Design the moving jaw of a screw terminal. An M3 screw stands on a fixed copper tongue and turns without travelling. Your part rises along it and squeezes the wire against the tongue's underside.

Datum: screw axis and the tongue's top face. The tongue is 2.8 wide and 0.8 thick, and ends 2.5 outward of the axis. Two plastic plates stand 5.1 apart, with grooves 5.3 long, centred on the axis, that stop rotation. The pocket's floor is at −4.4 and ends 2.4 outward. The wire entry's sill begins 3.85 outward, with its top at −3.6, and the gap between floor and sill is free downward. From −4.4 up, ramps on both plates narrow the entry to 3.1 as far as 3 outward; beyond that it widens. A collar limits the rise at +4.7.

It must admit a gauge 2.8 × 2.4, close on 0.14 mm² wire, and never let a wire slip in beneath it. Thrust is 1,100 N at 0.5 N·m; a wire must hold against a 50 N pull. Dry cabinet air. Quantity: 2.4 million a year.

The thrust has to return from thread to wire within this part, so it is a closed cage. I fold it from 0.8 mm DC01 strip, stamped and formed, then case-hardened and zinc plated.

Outside it is 5 × 4.8 mm, a sliding fit in the grooves. The window is 3.2 mm wide and 3.8 mm high: 0.8 for the tongue, 2.8 for the wire and 0.2 of play. Each side is 5 × 0.8 mm, so tension is 1,100 / 8 = 138 MPa. Bending is harsher: a thin wire loads the middle of the floor, which spans 4 mm between the sides' centres. Soft DC01 yields at 280 MPa at most and would fold at 8 × (5 × 0.8² / 4 × 280) / 4 = 448 N. The case must therefore be 0.2 mm deep on each face and yield at no less than 1,200 MPa; alone it then bears 8 × (5 × 0.2 × 0.6 × 1,200) / 4 = 1,440 N, less some 50 N for the grooves.

One ply would give only 1.6 turns of thread. The strip's two ends therefore lap over the top and are tapped together: 1.62 mm, or 3.2 turns. The inner ply stops 1.3 mm past the axis, so its thread is open over about a sixth of the circle.

Two grooves 0.2 mm deep run across the wire and resist the pull. A tail 2.7 mm wide hangs from the floor's outer end, in the gap before the sill. Raised, it blocks the entry beneath the floor, except for a gap of up to 0.3 mm over the sill and slits of 0.2 mm at its sides, or 0.35 mm at one when the yoke lies against a plate. The thinnest wire, 0.42 mm thick, can enter none of them. A tail 2 mm wide would leave slits of 0.55 mm, which that wire could enter. The floor is flat over only 2.4 mm, so the tail's root reaches 0.15 mm into the bend at each side. The bend rises by no more than 0.03 mm there, and the die can hold the root flat.

CAD program (build123d, mm):

```python
"""Yoke. Strip folded to a cage and tapped through its two lapped ends; the floor is grooved across the wire, and its tail shuts the entry under it.
The origin is on the screw's axis at the floor's top face, 3.6 below the tongue's top face when the yoke is fully open; X points outward."""

from build123d import *

THREAD = 3
YOKE_L, YOKE_W, YOKE_T, YOKE_R, WINDOW_H, PLY_GAP, TAIL_W, TAIL_H = 5, 4.8, 0.8, 0.4, 3.8, 0.02, 2.7, 2.5
GROOVE_L, GROOVE_W, GROOVE_DEPTH, GROOVE_PITCH = 1.6, 0.5, 0.2, 1.8


def bent_strip(plane, points, thickness, radius, width):
    """Strip folded along a centre line in the plane."""
    with BuildPart() as part:
        with BuildLine(plane) as line:
            FilletPolyline(*points, radius=radius + thickness / 2)
        start, second = (plane.from_local_coords(p) for p in points[:2])
        with BuildSketch(Plane(start, x_dir=plane.z_dir, z_dir=second - start)):
            Rectangle(width, thickness)
        sweep(path=line.wire())
    return part.part


YOKE_TOP = WINDOW_H + 2 * YOKE_T + PLY_GAP
YOKE_SIDE = (YOKE_W - YOKE_T) / 2
YOKE_LINE = [(1.3, WINDOW_H + YOKE_T / 2), (-YOKE_SIDE, WINDOW_H + YOKE_T / 2), (-YOKE_SIDE, -YOKE_T / 2), (YOKE_SIDE, -YOKE_T / 2),
             (YOKE_SIDE, YOKE_TOP - YOKE_T / 2), (-YOKE_W / 2, YOKE_TOP - YOKE_T / 2)]
TAIL_X = YOKE_L / 2 + YOKE_R + YOKE_T / 2
TAIL_LINE = [(0, -YOKE_T / 2), (TAIL_X, -YOKE_T / 2), (TAIL_X, -TAIL_H)]

with BuildPart() as yoke:
    add(bent_strip(Plane.YZ, YOKE_LINE, YOKE_T, YOKE_R, YOKE_L))
    add(bent_strip(Plane.XZ, TAIL_LINE, YOKE_T, YOKE_R, TAIL_W))
    with GridLocations(GROOVE_PITCH, 0, 2, 1):
        Box(GROOVE_W, GROOVE_L, 2 * GROOVE_DEPTH, mode=Mode.SUBTRACT)
    with Locations((0, 0, YOKE_TOP)):
        Hole(THREAD / 2, depth=3 * YOKE_T)

result = yoke.part
```
